Left half of a walking toy puppy's body, 100,000 a year. Positions are (x, z) in mm: x to the tail, z up, crank axis at (0, 57), y from the middle plane.

- Right half: meets it at y 0; its 2.2 screws arrive at (-11, 47), (14, 84), (48, 75.5), (66.5, 46).
- Hip journals, 9 across: the front one circles (0, 57) at radius 2.5; the rear turns at (52, 52.5).
- Gearbox pins, 3.6 across: (1.5, 68.9), (3, 81.8), (43, 69.5).
- Levers between gearbox and shell, by distance from the middle plane: head's slider 11.6 to 13.2, front arm 13.5 to 15.7, link 16 to 17.6, rear arm 17.9 to 19.9.
- Head's shaft: 9.4 across, 31.5 long, fore-and-aft through (4.4, 92.7), tilted 7°; 240 N on each end.
- Battery tray: x 10.5 to 61.5, z 43.4 to 52.5, 34.8 wide; a deck 1.2 thick runs forward from its lower edge to x 2.7. Door opening: x 2.5 to 64, 34.6 wide.
- Switch: 6.7 × 12.7 × 6.4, at (-2.4, 36.6).
- Tail's cross pin: 4 × 11, at (67.7, 71.7), upright in the middle plane but for a lean of 40° toward the head.
- Loose collar round the neck at z 78.
- 50 N on the back.

So many neighbours need exact places that I want them all in one piece. ABS, injection moulded and drawn sideways, gives that: hip openings, pin sockets and half bores all point along the draw, so the mould needs no side cores.

The wall is 1.8 mm. A lip 1.2 mm high steps into the right half, and the four screw bosses pass the seam by 1 mm to locate it.

The front journal sweeps a circle of 9 + 5 = 14 mm, so its opening is 15.2 mm. The rear journal gets a real bearing, 9.25 mm across and 7 mm long.

The head's shaft lies in two half-round pads at the top of the neck, each bearing on 2.7 mm. That is 240/(9.4 × 2.7) = 9.5 MPa, which ABS carries. The tail's pin drops into a similar half bore.

The tray rests on a ledge along the belly, with ribs above it and stops at its ends. A shallow dish in the skin lets a fingertip reach the switch.

The model, in FreeCAD:

```python
"""Left torso."""

import math
import FreeCAD as App
import Part
from FreeCAD import Vector

LEFT, RIGHT = -1, 1
DRAFT, PIN_DRAFT, LEAD_IN = 1, 0.7, 0.3
PILOT_D = 1.8
BOSS_D, SPIGOT = 4.4, 1.2
RIB = 1.1
SHELL_WALL, LAND, LIP_PLAY, LIP_HEIGHT = 1.8, 0.75, 0.1, 1.2  # stepped seams
TORSO_ROWS = [(-18.5, 58, 58, 0), (-13, 42, 74, 18), (-2, 33.5, 83, 25.5), (12, 31.5, 83, 26), (28, 34, 79, 24.5),
              (44, 32, 79.5, 26), (58, 32.5, 80, 25.5), (69, 41.5, 75.5, 19), (77.5, 57, 57, 0)]
TORSO_FULLNESS = 2.2
TORSO_SCREWS = [(-11, 47), (14, 84), (48, 75.5), (66.5, 46)]
TORSO_TIES = {0: 212, 2: 90}  # bosses that are joined to the wall, and in which direction
NECK_X, NECK_D, NECK_ROOT, NECK_DRAFT, NECK_RIM = 3.5, 36.4, 69, 1.5, 7.5
COLLAR_Z = 78
PAD_D, PAD_Y, PAD_SLOPE = 21, 27, 20
CRANK_Z = 57
REAR_HIP = (52, 52.5)
LEAN = 7  # of the head's shaft, and of the line from the crank axis through the two front gearbox pins
CRANK_THROW = 2.5
LEVER = 12
TAIL_ROOT, TAIL_RISE = (70.5, 74), 40
TAIL_STEM_D, TAIL_PIN_D, TAIL_PIN_LENGTH, TAIL_PIN_DEPTH, TAIL_WAG = 6.6, 4, 11, 3.6, 9
NECK_PIVOT = 36  # above the crank shaft
GEARBOX_HALF = 11.3
GEARBOX_STUB = (43, 69.5)
GUIDE_D = 3.6
UPPER_GUIDE = 25
PLAY = 0.25
SLIDER_Y = (11.6, 13.2)
LINK_Y = (16, 17.6)
ARM_Y = (17.9, 19.9)
HUB_D = 9
ROCKER_SHAFT_D = 9.4
ROCKER_ENDS = (-16.6, 14.9)
ROCKER_BEARING = 2.7
TRAY_X = (10.5, 61.5)
TRAY_HALF = 17.4
TRAY_RIM = 43.4
TRAY_TOP = 52.5
TRAY_WALL = 1.2
TRAY_RIBS = (20, 42)
TRAY_LEDGE = 1.2
LEDGE_X = (3, 57)
LEDGE_THICKNESS = 1.3
DOOR_X = (2.5, 64)
DOOR_HALF = 17.3
SWITCH_AT, SWITCH_SIZE, SWITCH_KNOB, SWITCH_TRAVEL = (-2.4, 36.6), (6.7, 12.7, 6.4), (2.9, 3.9, 3), 2.2  # SS12D10 slide switch
DISH_X, DISH_HALF, DISH_FLOOR = (-7, 0.8), 8, 1.1  # room for a fingertip round the knob, which stands 2 mm out of its floor


def sin(degrees):
    return math.sin(math.radians(degrees))


def cos(degrees):
    return math.cos(math.radians(degrees))


def tan(degrees):
    return math.tan(math.radians(degrees))


def spline(rows, knots):
    """A smooth function through rows of numbers, one row at each knot."""
    count, width = len(rows), range(len(rows[0]))
    steps = [b - a for a, b in zip(knots, knots[1:])]
    bend = [[0.0 for _ in width] for _ in rows]
    for _ in range(40):
        for i in range(1, count - 1):
            a, b, j = steps[i - 1], steps[i], i + 1
            bend[i] = [(6 * ((rows[j][k] - rows[i][k]) / b - (rows[i][k] - rows[i - 1][k]) / a) - a * bend[i - 1][k] - b * bend[j][k]) / (2 * (a + b)) for k in width]

    def at(t):
        i = min(max(sum(knot <= t for knot in knots) - 1, 0), len(steps) - 1)
        u, j = (t - knots[i]) / steps[i], i + 1
        return [(1 - u) * rows[i][k] + u * rows[j][k] + steps[i] ** 2 / 6 * (((1 - u) ** 3 - 1 + u) * bend[i][k] + (u ** 3 - u) * bend[j][k]) for k in width]
    return at


def grown(outline, by):
    """A closed outline, moved outward."""
    turn = math.copysign(1, sum(a[0] * b[1] - a[1] * b[0] for a, b in zip(outline, [*outline[1:], outline[0]])))
    out = []
    for a, b, c in zip([outline[-1], *outline], outline, [*outline[1:], outline[0]]):
        p, q = [Vector(n[1] - m[1], m[0] - n[0], 0).normalize() * turn for m, n in ((a, b), (b, c))]
        moved = Vector(b[0], b[1], 0) + (p + q) * (by / (1 + p.dot(q)))
        out.append((moved.x, moved.y))
    return out


def skin(rings):
    """A smooth solid through rings of points; the first and the last are flat."""
    wires = []
    for ring in rings:
        curve = Part.BSplineCurve()
        curve.interpolate(Points=ring, PeriodicFlag=True, Parameters=[float(k) for k in range(len(ring) + 1)])
        wires.append(Part.Wire([curve.toShape()]))
    return Part.makeLoft(wires, True, False, False, 8)


def inset(rings, wall):
    """The rings, moved inward by a wall's thickness."""
    normals = [[(rings[min(i + 1, len(rings) - 1)][j] - rings[max(i - 1, 0)][j]).cross(ring[(j + 1) % len(ring)] - ring[j - 1]).normalize()
                for j in range(len(ring))] for i, ring in enumerate(rings)]
    waist = len(rings) // 2
    way = -math.copysign(wall, normals[waist][0].dot(rings[waist][0] - middle(rings[waist])))
    return [[p + n * way for p, n in zip(*pair)] for pair in zip(rings, normals)]


def middle(ring):
    return sum(ring, Vector()) * (1 / len(ring))


def flattened(ring, normal):
    centre = middle(ring)
    return [p - normal * (p - centre).dot(normal) for p in ring]


def spindle(rows, fullness, wall, count, around):
    """Rings of a closed body along X. A row is x, y0, y1, z0, z1 and the height of its widest line; fullness above and below it: 2 is an ellipse."""
    knots = [row[0] for row in rows]
    shape = spline([((y0 + y1) / 2, mid, ((y1 - y0) / 2) ** 2, (z1 - mid) ** 2, (mid - z0) ** 2) for _, y0, y1, z0, z1, mid in rows], knots)
    rings = []
    for i in range(count):
        x = knots[0] + (knots[-1] - knots[0]) * (1 - cos(1.5 + 177 * i / (count - 1))) / 2
        y, mid, *squares = shape(x)
        wide, above, below = (math.sqrt(max(s, 0.1)) for s in squares)
        ring = []
        for angle in (360 * k / around - 90 for k in range(around)):
            n, high = (fullness[0], above) if sin(angle) > 0 else (fullness[1], below)
            r = (abs(cos(angle)) ** n + abs(sin(angle)) ** n) ** (-1 / n)
            ring.append(Vector(x, y + wide * r * cos(angle), mid + high * r * sin(angle)))
        rings.append(ring)
    if wall:
        rings = inset(rings, wall)
        for end, near in ((0, 1), (-1, -2)):
            rings[end] = flattened([middle(rings[end]) + (p - middle(rings[near])) * 0.3 for p in rings[near]], X)
    return rings


def rod(root, tip, d, draft=DRAFT):
    """A round post or core pin, d across at its tip and wider toward its root."""
    way = tip - root
    return Part.makeCone(d / 2 + way.Length * tan(draft), d / 2, way.Length, root, way)


def turned(profile, root, way):
    """A solid of revolution from its outline in r and z, stood on root with its axis along way, which runs across the dog."""
    points = [Vector(r, 0, z) for r, z in ((0, profile[0][1]), *profile, (0, profile[-1][1]))]
    outline = Part.makePolygon([*points, points[0]])
    solid = Part.Face(outline).revolve(Vector(), Z, 360)
    x_dir = Vector(0, 0, way.y)
    solid.Placement = App.Placement(root, App.Rotation(x_dir, way.cross(x_dir), way, "ZXY"))
    return solid


def peg(root, tip, d, draft=DRAFT):
    """A rod with a lead-in at its tip."""
    way = tip - root
    return turned([(d / 2 + way.Length * tan(draft), 0), (d / 2, way.Length - LEAD_IN), (d / 2 - LEAD_IN, way.Length)], root, way)


def hole(mouth, floor, d, draft=DRAFT, lead_in=LEAD_IN):
    """A cored hole, d across at its floor, with a lead-in at its mouth."""
    way = floor - mouth
    r = d / 2 + way.Length * tan(draft)
    return turned([(r + lead_in + 0.1, -0.1), (r, lead_in), (d / 2, way.Length)], mouth, way)


def slab(plane, outline, root, tip, draft=DRAFT):
    """A rib or pocket square to the plane, with this outline at its tip and wider toward its root."""
    wires = []
    for shape, w in ((grown(outline, abs(tip - root) * tan(draft)), root), (outline, tip)):
        points = [plane.multVec(Vector(u, v, w)) for u, v in shape]
        wires.append(Part.makePolygon([*points, points[0]]))
    return Part.makeLoft(wires, True, True)


def oblong(u0, u1, v0, v1):
    return [(u0, v0), (u1, v0), (u1, v1), (u0, v1)]


def block(x0, x1, y0, y1, z0, z1):
    return Part.makeBox(abs(x1 - x0), abs(y1 - y0), abs(z1 - z0), Vector(min(x0, x1), min(y0, y1), min(z0, z1)))


def only(shape):
    """The main solid of a boolean's result."""
    return max(shape.Solids, key=lambda solid: solid.Volume)


def within(body, features):
    """What lies inside the body of each rib and boss."""
    return [solid for feature in features for solid in feature.common(body).Solids]


def on_skin(body, start, way):
    """Where a line from start first meets a body's skin."""
    hits = [vertex.Point for vertex in Part.makeLine(start, start + way * 60).common(body).Vertexes]
    return min((p for p in hits if (p - start).dot(way) > 0.001), key=lambda p: (p - start).Length)


def boss(seam, way, reach):
    """A screw boss that stands on a wall up to reach away; its tip passes the seam and locates the other half."""
    return peg(seam + way * reach, seam - way * SPIGOT, BOSS_D, PIN_DRAFT)


def pilot(mouth, way, depth):
    return hole(mouth, mouth + way * depth, PILOT_D - 2 * depth * tan(PIN_DRAFT), PIN_DRAFT, 0.2)


X, Y, Z = Vector(1, 0, 0), Vector(0, 1, 0), Vector(0, 0, 1)
XZ = App.Placement(Vector(), App.Rotation(X, 90))


def across(side, outline, root, tip, draft=DRAFT):
    """A rib or pocket drawn in x and z that runs across the dog, from root to tip on that side."""
    return slab(XZ, outline, -side * root, -side * tip, draft)


def post(side, at, root, tip, d, draft=DRAFT, form=rod):
    return form(Vector(at[0], side * root, at[1]), Vector(at[0], side * tip, at[1]), d, draft)


def torso_rings(wall=0.0):
    rows = [(x, z0, z1, -half, half, 0) for x, z0, z1, half in TORSO_ROWS]
    return [[Vector(p.x, p.z, p.y) for p in ring] for ring in spindle(rows, (TORSO_FULLNESS,) * 2, wall, 26, 24)]


def torso_form(wall=0.0):
    return skin(torso_rings(wall))


NECK_TOP, NECK_EDGE = CRANK_Z + NECK_PIVOT + 12, NECK_RIM + 0.4


def neck_radius(z, wall=0.0):
    return NECK_D / 2 - wall - (z - COLLAR_Z) * tan(NECK_DRAFT)


def neck_form(wall=0.0):
    neck = rod(Vector(NECK_X, 0, NECK_ROOT - wall), Vector(NECK_X, 0, NECK_TOP), 2 * neck_radius(NECK_TOP, wall), NECK_DRAFT)
    return neck.rotated(Vector(NECK_X, 0, 0), Z, -90)


def about_y(x, z, degrees):
    return App.Placement(Vector(x, 0, z), App.Rotation(Y, degrees))


SHOULDER = about_y(0, CRANK_Z, LEAN)
GUIDE_PIN, UPPER_PIN = SHOULDER.multVec(Z * LEVER), SHOULDER.multVec(Z * UPPER_GUIDE)
NECK = SHOULDER * about_y(0, NECK_PIVOT, 0)
RUMP = about_y(*TAIL_ROOT, 0)
TAIL_PIVOT = about_y(0, 0, -TAIL_RISE) * about_y(-TAIL_PIN_DEPTH, 0, 0)
SKIN_DEPTH = 0.4  # ribs and bosses end this far under a shell's skin
HIP_AXES = [(0, CRANK_Z), REAR_HIP]
FRONT_OPENING_D = HUB_D + 2 * CRANK_THROW + 1.2


def hip_pads(wall=0.0):
    return [post(RIGHT, at, 15, PAD_Y - 0.85 * wall, PAD_D - 1.6 * wall, PAD_SLOPE) for at in HIP_AXES]


def torso_half(wall=0.0):
    """The right half of torso, neck and hip pads as one solid."""
    half = torso_form(wall).fuse(neck_form(wall)).fuse(hip_pads(wall))
    return only(half.cut(block(-40, 100, -1 if wall else 0, -40, 0, 120)))


def torso_seam(depth, way):
    """The torso's section on its seam, depth under the skin, drawn out along way."""
    rings = torso_rings()
    outline = grown([(p.x, p.z) for p in [ring[6] for ring in rings[1:-1]] + [middle(rings[-1])] + [ring[18] for ring in rings[-2:0:-1]] + [middle(rings[0])]], -depth)
    neck = [Vector(NECK_X + hand * neck_radius(z, depth), 0, z)
            for hand, z in ((-1, NECK_ROOT - depth), (1, NECK_ROOT - depth), (1, NECK_TOP - depth), (-1, NECK_TOP - depth))]
    curve = Part.BSplineCurve()
    curve.interpolate(Points=[Vector(x, 0, z) for x, z in outline], PeriodicFlag=True)
    trunk = Part.Face(Part.Wire([curve.toShape()]))
    return trunk.extrude(way).fuse(Part.Face(Part.makePolygon([*neck, neck[0]])).extrude(way))


def seam_step(section, outer, inner, way):
    """The band between two depths under the skin, drawn out along way."""
    return section(outer, way).cut(section(inner, way))


def half_bore(place, x0, x1, d, way):
    """A bore along x that lies on a seam; it opens straight toward the other half, which lies along way."""
    centre = X * x0
    top, bottom = centre + Z * (d / 2), centre - Z * (d / 2)
    arc = Part.Arc(top, centre - way * (d / 2), bottom).toShape()
    sides = Part.makePolygon([bottom, bottom + way * d, top + way * d, top])
    notch = Part.Face(Part.Wire([arc, *sides.Edges])).extrude(X * (x1 - x0))
    return notch.transformed(place.toMatrix())


def torso_notches(side):
    """The openings on the torso's seam, and the dish round the switch."""
    x, z = SWITCH_AT
    wide, long = SWITCH_KNOB[0] / 2 + 0.3, (SWITCH_KNOB[1] + SWITCH_TRAVEL) / 2 + 0.3
    tail_hole = 2 * (TAIL_STEM_D / 2 / cos(TAIL_WAG) + TAIL_PIN_DEPTH * tan(TAIL_WAG))
    return [across(side, oblong(*DOOR_X, 20, TRAY_RIM + 1), -LIP_HEIGHT - 1, DOOR_HALF),
            across(side, oblong(-30, 30, NECK_EDGE, 20), -LIP_HEIGHT - 1, 20).transformed(NECK.toMatrix()),
            half_bore(RUMP * TAIL_PIVOT, 0.8, 7, tail_hole, Y * -side), block(x - wide, x + wide, -long, long, 28, z),
            across(side, oblong(*DISH_X, 28, z - DISH_FLOOR), -LIP_HEIGHT - 1, DISH_HALF)]


def torso_screw_seams():
    return [Vector(x, 0, z) for x, z in TORSO_SCREWS]


def neck_bearings(side):
    """Pads on the inside of the neck for the ends of the head's shaft."""
    ends = [(end - math.copysign(ROCKER_BEARING, end), end + math.copysign(4, end)) for end in ROCKER_ENDS]
    return [across(side, oblong(*sorted(x), -ROCKER_SHAFT_D / 2 - 1.6, NECK_RIM - 0.3), 14, 0).transformed(NECK.toMatrix()) for x in ends]


def tray_seats(side):
    """The ledge that the tray lies on, ribs that reach over it, and stops at its ends."""
    low, reach = TRAY_RIM - LEDGE_THICKNESS, TRAY_HALF - TRAY_LEDGE
    outlines = [oblong(*LEDGE_X, low, TRAY_RIM), *(oblong(x - RIB / 2, x + RIB / 2, low + 0.3, TRAY_TOP + 2.5) for x in TRAY_RIBS),
                oblong(TRAY_X[0] - 1.5, TRAY_X[0] - 0.1, low + 0.3, TRAY_RIM + 4.5), oblong(TRAY_X[1] + 0.1, TRAY_X[1] + 1.5, TRAY_RIM + 2, TRAY_RIM + 6.5)]
    return [across(side, outline, 28, reach) for outline in outlines]


side = LEFT

room = torso_half(SHELL_WALL)
inside = torso_half(SKIN_DEPTH).mirror(Vector(), Y)
guide, upper, switch_x, switch_z = (GUIDE_PIN.x, GUIDE_PIN.z), (UPPER_PIN.x, UPPER_PIN.z), *SWITCH_AT
# a socket is its place, its mouth, and its play at the floor
sockets = [(guide, LINK_Y[0], 0), (GEARBOX_STUB, GEARBOX_HALF, -0.1), (upper, SLIDER_Y[1] + 0.2, 0.2)]
wide, long, high = SWITCH_SIZE
to_wall = lambda at: on_skin(room, Vector(at[0], 1, at[1]), Y).y
tail, cheek = RUMP * TAIL_PIVOT * XZ, TAIL_STEM_D / 2 + 0.7

shell = only(torso_half().cut(room)).mirror(Vector(), Y)
shell = shell.fuse(seam_step(torso_seam, LAND + LIP_PLAY, SHELL_WALL - 0.05, Y * LIP_HEIGHT))
shell = shell.fuse(within(inside, [across(side, oblong(DISH_X[0], DOOR_X[0] + 1, 28, switch_z), 14, 0)]))
shell = shell.cut(torso_notches(side))

# hip bearings: the front journal circles in a wide opening, the rear one turns in a bore
shell = shell.fuse([post(side, HIP_AXES[0], PAD_Y - 0.5, LINK_Y[1] + 0.3, FRONT_OPENING_D + 2 * RIB),
                    post(side, HIP_AXES[1], PAD_Y - 0.5, ARM_Y[1] + 0.2, HUB_D + 3.2)])
shell = shell.cut([post(side, HIP_AXES[0], LINK_Y[1], PAD_Y + 0.1, FRONT_OPENING_D),
                   hole(Vector(REAR_HIP[0], side * (ARM_Y[1] + 0.2), REAR_HIP[1]), Vector(REAR_HIP[0], side * (PAD_Y + 0.1), REAR_HIP[1]),
                        HUB_D + PLAY, lead_in=0.6)])

# sockets for the gearbox, ribs for the tray, the switch and the tail, and the neck's bearings
ribs = [post(side, at, 28, mouth, GUIDE_D + 2.3) for at, mouth, _ in sockets]
ribs += [slab(SHOULDER * XZ, oblong(-1.7, 1.7, FRONT_OPENING_D / 2 + 0.6, LEVER), -side * 28, -side * (LINK_Y[1] + 0.8))]
ribs += [*tray_seats(side), *neck_bearings(side)]
ribs += [across(side, oblong(x - RIB / 2, x + RIB / 2, switch_z - 0.5, switch_z + top), 28, long / 2 - reach)
         for x, top, reach in ((switch_x, high + 1.4, 1), *((switch_x + way * (wide + RIB) / 2, 1.8, 2.5) for way in (-1, 1)))]
ribs += [slab(tail, oblong(-3.2, 6, way * cheek, way * (cheek + RIB)), -side * 28, 0) for way in (-1, 1)]
ribs += [boss(seam, Y * -1, 28) for seam in torso_screw_seams()]
ribs += [slab(App.Placement(torso_screw_seams()[k], XZ.Rotation * App.Rotation(Z, angle)), oblong(0, 6, -1.8, 1.8), 28, 0)
         for k, angle in TORSO_TIES.items()]
shell = shell.fuse(within(inside, ribs))

holes = [post(side, at, mouth, to_wall(at) - 0.6, GUIDE_D + play, form=hole) for at, mouth, play in sockets]
holes += [block(*TRAY_X, 0, side * TRAY_HALF, TRAY_RIM, TRAY_TOP), block(DOOR_X[0], TRAY_X[0], 0, side * TRAY_HALF, TRAY_RIM, TRAY_RIM + TRAY_WALL),
          block(switch_x - wide / 2, switch_x + wide / 2, -long / 2, long / 2, switch_z, switch_z + high),
          only(half_bore(NECK, -25, 25, ROCKER_SHAFT_D + PLAY, Y * -side).common(
              across(side, oblong(ROCKER_ENDS[0] - 0.12, ROCKER_ENDS[1] + 0.12, -6, 6), -LIP_HEIGHT - 1, 5).transformed(NECK.toMatrix()))),
          half_bore(RUMP * TAIL_PIVOT * about_y(0, 0, 90), -TAIL_PIN_LENGTH / 2 - 0.2, TAIL_PIN_LENGTH / 2 + 0.2, TAIL_PIN_D + PLAY, Y * -side)]
holes += [pilot(seam + Y * SPIGOT, Y * -1, min(to_wall((seam.x, seam.z)), 15)) for seam in torso_screw_seams()]
shell = shell.cut(holes)

result = only(shell).removeSplitter()
Part.show(result)
```
